The rotating body of an outdoor pan-tilt turret, 300 a year, houses both drives and is closed behind by a cover. From the pan axis and the turret's mounting face, it holds two 30 x 55 x 13 bearings with lower faces at 78 and 123 mm, a 32 mm long spacer between their outer rings and a 45 x 55 x 7 seal at 65 mm, above a fixed 4 mm stop pin that rises to 61 mm at 50.5 mm radius; the tilt axis, 206 mm up and 20 mm ahead, has 25 x 47 x 12 bearings from 67 mm either side and 30 x 47 x 7 seals outboard, and arms turning 97 mm out with stop grooves for 6 mm pins at 40 mm radius. A gear plate seats 20 mm behind the pan axis on M5 screws 72.5 mm either side at 152.5 and 222 mm and dowels at 176 mm, the cover 40 mm behind on M5 screws 77 mm either side at 78 and 242 mm; a push loads the upper pan bearing with up to 3,100 N.

Bearings on two perpendicular axes, a gear plate and a sealed opening must hold their places in one piece, so I cast it in A356 round a single core and machine the seats. Walls are 4.5 mm, or 2.5 mm behind the recess milled in front for a label, and the outside tapers from a parting line down the middle.

One bore from below takes seal, circlip and both pan bearings against a shoulder at 136 mm, so they share an axis. Ribs tie its boss to the floor, which stays as cast at 63 mm and clears the fixed pin by 2 mm.

The tilt seats run right through the side walls. On the gear's side two circlip grooves locate the bearing in a tight seat; the other bearing floats, so the casting's width does not matter. Posts on the side walls end in six small pads for the gear plate, which are quicker to mill flat than a full face. Lobes in the corners of the rear mouth take the cover's screws.

CAD program (build123d, mm):

```python
"""Body."""

from functools import cache
from math import copysign
from build123d import *

TILT_X, TILT_Z = -20, 206  # tilt axis, from the pan axis and the turret's mounting face
DEEP = {"spindle": 11, "cover": 14, "gear plate": 14, "cradle": 15.5, "cap": 12, "foot": 9.5, "shield": 8.5, "sheet": 6.5, "tray": 9.5, "riser": 12.5, "laser": 8, "clamp": 13, "reader": 8}  # blind tapped holes, by what they hold
PAN_PIN, TILT_PIN, PIN_PRESS = (4, 16), (6, 24), 0.03  # ISO 8734; their holes are reamed under size
DOWEL = (4, 16)
DOWEL_OUT = 5
PAN_STOP_R = 50.5
BODY_PIN_LOW = 57
PAN_BEARING = (30, 55, 13)
TILT_BEARING = (25, 47, 12)
SEAT_PRESS = 0.02  # N7: the outer rings that hold a worm to its wheel sit tight, and the floating tilt bearing slides in H7
PAN_SEAT, TILT_SEAT = PAN_BEARING[1] - SEAT_PRESS, TILT_BEARING[1] - SEAT_PRESS
PAN_BEARING_Z = 78
PAN_SPAN = 45
PAN_CLIP, TILT_CLIP = (58, 2.15, 2), (49.5, 1.85, 1.75)  # DIN 472: groove, its width, ring's thickness
PAN_SHOULDER = PAN_BEARING_Z + PAN_SPAN + PAN_BEARING[2]
SHOULDER_T = 3
PAN_BOSS_D = 65
SPOT_D = 62
SPOT_Z = 64.5
SKIN = [(-54, -143, 20), (-80, -72, 60), (-79, 61, 44), (28, 61, 60), (62, 51, 20), (85, 10, 90), (91, -56, 90), (80, -143, 20)]
SKIN_STATIONS = [(0, 0), (84, 2.2), (90, 18)]  # half width, and how far the side view has drawn in there
BODY_Y, WALL, EDGE_R, BEVEL_R = SKIN_STATIONS[-1][0], 4.5, 6, 20
FRONT_PAD = [(-42, -131, 5), (-79.5, -129, 5), (-79.5, -62, 5), (-42, -62, 5)]
PAD_STATIONS = [(0, 0), (58, 1.5), (61, 4)]
LABEL, LABEL_Z, LABEL_X, LABEL_RUN_OUT = (86, 46), 112, -97.5, 20
SEAM_X, RIM_T, MOUTH_Y, MOUTH_Z, LOBE_D = 40, 6, 82, (71, 249), 16
COVER_SCREWS = [(side * 77, z) for side in (-1, 1) for z in (78, 242)]
LOBE_X = 22
GEAR_PLATE_X = 20
POST_D = 11
POST_L = 18
PAD_H = 2
POST_Y = 72.5
POST_Z = (152.5, 222)
DOWEL_Z = 176
GEAR_PLATE_SCREWS = [(side * POST_Y, z) for side in (-1, 1) for z in POST_Z]
PLATE_DOWELS = [(side * POST_Y, DOWEL_Z) for side in (-1, 1)]
PLATE_POSTS = GEAR_PLATE_SCREWS + PLATE_DOWELS
TILT_BEARING_Y = 67
TILT_BOSS_D = 58
TILT_STOP_R = 40
TILT_PIN_Y = 76
TILT_BOSS_Y = 62


def rounded(corners):
    """A face through corners (x, y, radius)."""
    face = Face(Wire.make_polygon([c[:2] for c in corners]))
    for x, y, radius in corners:
        if radius:
            face = face.fillet_2d(radius, [face.vertices().sort_by_distance((x, y, 0))[0]])
    return face if face.normal_at().Z > 0 else -face


def slot(length, width):
    """A round-ended slot along x; length runs from centre to centre."""
    with BuildSketch() as shape:
        SlotCenterToCenter(length, width)
    return shape.sketch.face()


def mirrored(half):
    """The corners of an outline that is symmetric about y, from those of its right half."""
    return [*half, *((-x, y, r) for x, y, r in reversed(half))]


def drawn_in(corners, inset, least=2):
    """The corners of a convex clockwise outline whose sides have moved in by inset."""
    points, out = [Vector(c[:2]) for c in corners], []
    for k, point in enumerate(points):
        a, b = [(q - p).normalized().cross(Vector(0, 0, 1)) for p, q in ((points[k - 1], point), (point, points[(k + 1) % len(points)]))]
        moved = point + (a + b) * inset / (1 + a.dot(b))
        out.append((moved.X, moved.Y, max(corners[k][2] - inset, least)))
    return out


def turned(*profile):
    """A solid of revolution about z through the points (diameter, z)."""
    return Solid.revolve(Face(Wire.make_polygon([(d / 2, 0, z) for d, z in profile])), 360, Axis.Z)


def seat(d, low, high, edge=0.5):
    """A bore along z with a lead-in at both mouths, to be subtracted."""
    return turned((0, low), (d + 2 * edge, low), (d, low + edge), (d, high - edge), (d + 2 * edge, high), (0, high))


def bore(plane, points, d, depth):
    """Blind holes that go down from a plane, to be subtracted."""
    return [plane * Pos(*point, -depth) * Solid.make_cylinder(d / 2, depth + 0.5) for point in points]


def facing_x(x):
    """Looks along +x; its own x and y are the body's y and z."""
    return Plane.YZ.offset(x)


SEAM = facing_x(SEAM_X)
TILT_CLIP_Y = (TILT_BEARING_Y - TILT_CLIP[2], TILT_BEARING_Y + TILT_BEARING[2])  # the inner face of each circlip
TILT_GROOVE_Y = (TILT_CLIP_Y[0], TILT_CLIP_Y[1] + TILT_CLIP[2] - TILT_CLIP[1])
BODY_FLOOR = Plane((0, 0, TILT_Z + SKIN[0][1]), x_dir=(1, 0, 0), z_dir=(0, 0, -1))
BODY_SIDES = [Plane((TILT_X, side * BODY_Y, TILT_Z), x_dir=(-side, 0, 0), z_dir=(0, side, 0)) for side in (-1, 1)]


def across(corners, stations):
    """A side view lofted across the body, drawn in at each station; the parting lies on y = 0."""
    both = [(-y, inset) for y, inset in stations[:0:-1]] + stations
    return Solid.make_loft([Plane((TILT_X, y, TILT_Z), x_dir=(1, 0, 0), z_dir=(0, -1, 0)) * rounded(drawn_in(corners, inset)).outer_wire() for y, inset in both], ruled=True)


def rim_at(solid, y):
    return [e for e in solid.edges() if abs(abs(e.center().Y) - y) < 0.01 and e.bounding_box().size.Y < 0.01]


@cache
def skin():
    """The outside of body and rear cover."""
    solid = across(SKIN, SKIN_STATIONS)
    solid = solid.fillet(EDGE_R, rim_at(solid, SKIN_STATIONS[1][0]))
    return solid.fillet(BEVEL_R, rim_at(solid, BODY_Y))


@cache
def room():
    (_, _), (y1, inset1), (y2, inset2) = SKIN_STATIONS
    return across(SKIN, [(0, WALL), (y1 - WALL - 2, inset1 + WALL), (y1 - WALL + 1.5, inset1 + WALL + 3), (y2 - WALL, inset2)])


def mouth(inset=0):
    """The rear opening, which leaves a lobe in each corner for the cover's screws."""
    (low, high), (y, bottom), (_, top), lobe = MOUTH_Z, COVER_SCREWS[2], COVER_SCREWS[3], LOBE_D / 2 + inset
    wide, near = MOUTH_Y - inset, y - lobe
    return rounded(mirrored([(near, low + inset, 3), (near, bottom + lobe, lobe), (wide, bottom + lobe, 3), (wide, top - lobe, 3), (near, top - lobe, lobe), (near, high - inset, 3)]))


def slab(x0, x1):
    return Pos(x0, -200, 0) * Solid.make_box(x1 - x0, 400, 400)


def wall_post(y, z, x0, x1, width):
    """A post on the nearer side wall, for a screw or a dowel along x."""
    side, low, high = copysign(1, y), z - width / 2, z + width / 2
    outline = rounded([(y - side * width / 2, low, width / 2 - 0.5), (side * BODY_Y, low - 1, 0), (side * BODY_Y, high + 1, 0), (y - side * width / 2, high, width / 2 - 0.5)])
    return Solid.extrude(facing_x(x0) * outline, (x1 - x0, 0, 0))


def post_pads(stock=0):
    """The gear plate's seats: four for its screws and two for its dowels."""
    return [facing_x(GEAR_PLATE_X - PAD_H - 1) * Pos(*post) * Solid.make_cylinder(POST_D / 2, PAD_H + 1 + stock) for post in PLATE_POSTS]


@cache
def body_outside():
    with BuildPart() as outside:
        add(skin())
        add(across(FRONT_PAD, PAD_STATIONS))
    return outside.part


@cache
def body_room():
    """What the core leaves hollow: the room less its bosses, ribs and posts."""
    top, inner = PAN_SHOULDER + SHOULDER_T, TILT_BOSS_Y
    with BuildPart() as hollow:
        add(room())
        add(across(drawn_in(FRONT_PAD, WALL), [(0, 0), (PAD_STATIONS[1][0] - WALL + 2, 1.5)]))
        add(slab(SEAM_X - RIM_T, 200), mode=Mode.SUBTRACT)
        extrude(facing_x(SEAM_X - RIM_T - 1) * mouth(), amount=RIM_T + 6, dir=(1, 0, 0))
        add(turned((0, SPOT_Z), (PAN_BOSS_D + 2, SPOT_Z), (PAN_BOSS_D + 2, PAN_BEARING_Z), (PAN_BOSS_D, PAN_BEARING_Z + 4), (PAN_BOSS_D, top), (0, top)), mode=Mode.SUBTRACT)
        with BuildSketch(Plane.XZ):
            Polygon((-30, SPOT_Z), (-30, top - 8), (-72, SPOT_Z + 6), (-72, SPOT_Z), align=None)
        extrude(amount=WALL / 2, both=True, mode=Mode.SUBTRACT)
        with BuildSketch(Plane.YZ):
            add(rounded(mirrored([(76, SPOT_Z, 0), (76, SPOT_Z + 8, 0), (30, SPOT_Z + 20, 0)])))
        extrude(amount=WALL / 2, both=True, mode=Mode.SUBTRACT)
        add(Pos(0, -PAN_STOP_R) * turned((0, SPOT_Z), (14, SPOT_Z), (12, PAN_BEARING_Z), (0, PAN_BEARING_Z)), mode=Mode.SUBTRACT)
        for side in BODY_SIDES:
            add(side * turned((0, 0), (TILT_BOSS_D + 2, 0), (TILT_BOSS_D, inner - BODY_Y), (0, inner - BODY_Y)), mode=Mode.SUBTRACT)
            extrude(side * Pos(0, TILT_STOP_R - 7) * Rot(0, 0, 90) * slot(14, 13), amount=BODY_Y - TILT_PIN_Y + 3.5, dir=-side.z_dir, mode=Mode.SUBTRACT)
        add([wall_post(y, z, GEAR_PLATE_X - POST_L, GEAR_PLATE_X - PAD_H, POST_D + 2) for y, z in PLATE_POSTS], mode=Mode.SUBTRACT)
        add(post_pads(), mode=Mode.SUBTRACT)
        add([wall_post(y, z, LOBE_X, SEAM_X - RIM_T + 1, LOBE_D - 3) for y, z in COVER_SCREWS], mode=Mode.SUBTRACT)
    return hollow.part


def label_recess():  # its ends run out on the disc cutter's radius
    return Solid.extrude(Pos(LABEL_X - LABEL_RUN_OUT, 0, LABEL_Z - LABEL[1] / 2) * Rot(0, 0, 90) * slot(LABEL[0], 2 * LABEL_RUN_OUT), (0, 0, LABEL[1]))


d, (groove, width, _) = PAN_BEARING[1], PAN_CLIP
with BuildPart() as body:
    add(body_outside())
    add(slab(SEAM_X, 200), mode=Mode.SUBTRACT)
    add(body_room(), mode=Mode.SUBTRACT)
    add(label_recess(), mode=Mode.SUBTRACT)
    # One bore takes the seal, the circlip and both pan bearings; the body is warmed to 80 C to let them in
    add(turned((0, 50), (SPOT_D, 50), (SPOT_D, SPOT_Z), (d + 1, SPOT_Z), (d, SPOT_Z + 0.5), (d, PAN_BEARING_Z - width), (groove, PAN_BEARING_Z - width), (groove, PAN_BEARING_Z), (PAN_SEAT, PAN_BEARING_Z),
               (PAN_SEAT, PAN_SHOULDER), (d - 2 * SHOULDER_T, PAN_SHOULDER), (d - 2 * SHOULDER_T, PAN_SHOULDER + 5), (0, PAN_SHOULDER + 5)), mode=Mode.SUBTRACT)
    add(bore(BODY_FLOOR, [(0, PAN_STOP_R)], PAN_PIN[0] - PIN_PRESS, BODY_PIN_LOW + PAN_PIN[1] - BODY_FLOOR.origin.Z), mode=Mode.SUBTRACT)
    # Both tilt seats run through their walls. Two circlips locate the bearing beside the wheel and the other floats, so the cast width doesn't matter
    add(BODY_SIDES[1] * seat(TILT_SEAT, -BODY_Y, 0), mode=Mode.SUBTRACT)
    add([side * seat(TILT_BEARING[1], y - BODY_Y, 0) for side, y in zip(BODY_SIDES, (0, TILT_GROOVE_Y[1]))], mode=Mode.SUBTRACT)
    add([BODY_SIDES[1].offset(y - BODY_Y) * Solid.make_cylinder(TILT_CLIP[0] / 2, TILT_CLIP[1]) for y in TILT_GROOVE_Y], mode=Mode.SUBTRACT)
    for side in BODY_SIDES:
        add(bore(side, [(0, TILT_STOP_R)], TILT_PIN[0] - PIN_PRESS, BODY_Y - TILT_PIN_Y), mode=Mode.SUBTRACT)
    add(bore(SEAM, COVER_SCREWS, 5, DEEP["cover"]), mode=Mode.SUBTRACT)
    add(bore(facing_x(GEAR_PLATE_X), GEAR_PLATE_SCREWS, 5, DEEP["gear plate"]), mode=Mode.SUBTRACT)
    add(bore(facing_x(GEAR_PLATE_X), PLATE_DOWELS, DOWEL[0] - PIN_PRESS, DOWEL[1] - DOWEL_OUT), mode=Mode.SUBTRACT)

result = body.part
```
